- Keeps a drone's folding arm up when the rotors stand still; a finger releases it.
- Datum: the arm's fold axis, u outward, z up, mm.
- It rocks on a hardened 3 mm pin at (−31, 29), in a slot 6.4 wide with its floor at z = 21.
- It catches a 3 mm pin in the arm at (−4.5, 29). The arm has a slot for it, whose slanted end lies at u = 6.1 at z = 21 and at u = 4.7 at z = 31.
- A coil spring, 4.2 across, stands at u = −21 from z = 17. It is 11 long free and about 4 N/mm.
- A plate covers the slot at z = 36 inward of u = −21. The finger presses from above a cover, whose top lies at z = 47 and which has an opening 7 wide from u = −12 to 3.
- Load: a 20 g landing pulls the arm's pin outward with 1.03 kN.
- Outdoors; 300 a year.

Both pins lie at z = 29, so the pull runs straight through the pivot and can't turn the hook open. The hook cups the arm's pin from below. Pressing the button 8° drops its tip about 0.4 mm clear of the pin, and the belly then meets the slot's floor as a stop. At rest the tail lies on that floor.

The neck under the arm's pin is only about 3.1 mm deep, because the belly needs room to tip. At 1.03 kN it sees roughly 420 MPa in bending and tension. 6061 would yield at 276 MPa, so I mill the latch from 7075, 6 mm thick for 0.2 mm play each side, and anodise it against wear.

The spring seats in a recess at z = 26, which squeezes it to 9 mm: about 8 N to hold, and 5 to 6 N at the finger. The button stands to z = 51, 4 mm proud. The pivot hole is 3.03 mm, a close running fit.

The model, in OpenSCAD:

```openscad
// Latch, drawn lying on its side: x is the brief's u, y is the brief's z, and the thickness runs along the program's z, half to each side of 0.

$fn = 96;

PIN = 3;
PIN_RUN = 3.03;
LATCH_AT = [-31, 29];
LATCH_T = 6;
LATCH_FLOOR = 21;
LATCH_PRESS = 8;
STRIKE_AT = [-4.5, 29];
BUTTON_TOP = 51;
SPRING_AT = -21;
SPRING_SEAT = 17;
SPRING_FITTED = 9;

function turn(p, angle, about = [0, 0]) =
    let (c = cos(angle), s = sin(angle), d = p - about)
    about + [d.x * c - d.y * s, d.x * s + d.y * c];

function unit(v) = v / norm(v);

// The points of corner p, between its neighbours a and b, rounded to radius r.
function rounded(a, p, b, r) =
    r == 0 ? [p] :
    let (
        u = unit(a - p),
        v = unit(b - p),
        half = acos(u * v) / 2,
        centre = p + unit(u + v) * r / sin(half),
        first = p + u * r / tan(half) - centre,
        start = atan2(first.y, first.x),
        sweep = sign(cross(v, u)) * (180 - 2 * half),
        steps = ceil(abs(sweep) * $fn / 360)
    )
    [for (i = [0:steps]) centre + r * [cos(start + sweep * i / steps), sin(start + sweep * i / steps)]];

// Polygon from a list of [point, corner radius].
module rounded_polygon(corners) {
    n = len(corners);
    polygon([
        for (i = [0:n - 1])
            each rounded(corners[(i + n - 1) % n][0], corners[i][0], corners[(i + 1) % n][0], corners[i][1])
    ]);
}

function belly(u) = turn([u, LATCH_FLOOR], LATCH_PRESS, LATCH_AT);

// A rocker: its tail lies on the slot's floor while the hook holds, its belly when the button is down.
module latch_side() {
    hook = STRIKE_AT.x + PIN / 2 + 0.03;
    throat = STRIKE_AT.y - 2.2;
    seat = SPRING_SEAT + SPRING_FITTED;

    rounded_polygon([
        [[-41, LATCH_FLOOR], 1],
        [[-37, LATCH_FLOOR], 0],
        [[-33, 24], 2],
        [[SPRING_AT - 4.5, 24], 0],
        [[SPRING_AT - 3.2, seat], 1.6],
        [[SPRING_AT + 3.2, seat], 1.6],
        [belly(-17), 0],
        [belly(-7.8), 1.6],
        [[-5.5, 21.5], 1],
        [[4, 21.5], 1],
        [[4, 25], 0],
        [[hook + 1, 31], 0],
        [[hook, 31], 0],
        [[hook, throat], 1.6],
        [[-7, throat], 1.6],
        [[-7, 33], 2],
        [[-2, BUTTON_TOP], 1.5],
        [[-10, BUTTON_TOP], 1.5],
        [[-13, 33.5], 2],
        [[-35, 33.5], 3],
        [[-41, 27], 2]
    ]);
}

module latch() {
    linear_extrude(LATCH_T, center = true)
        difference() {
            latch_side();
            translate(LATCH_AT) circle(PIN_RUN / 2);
        }
}

latch();
```
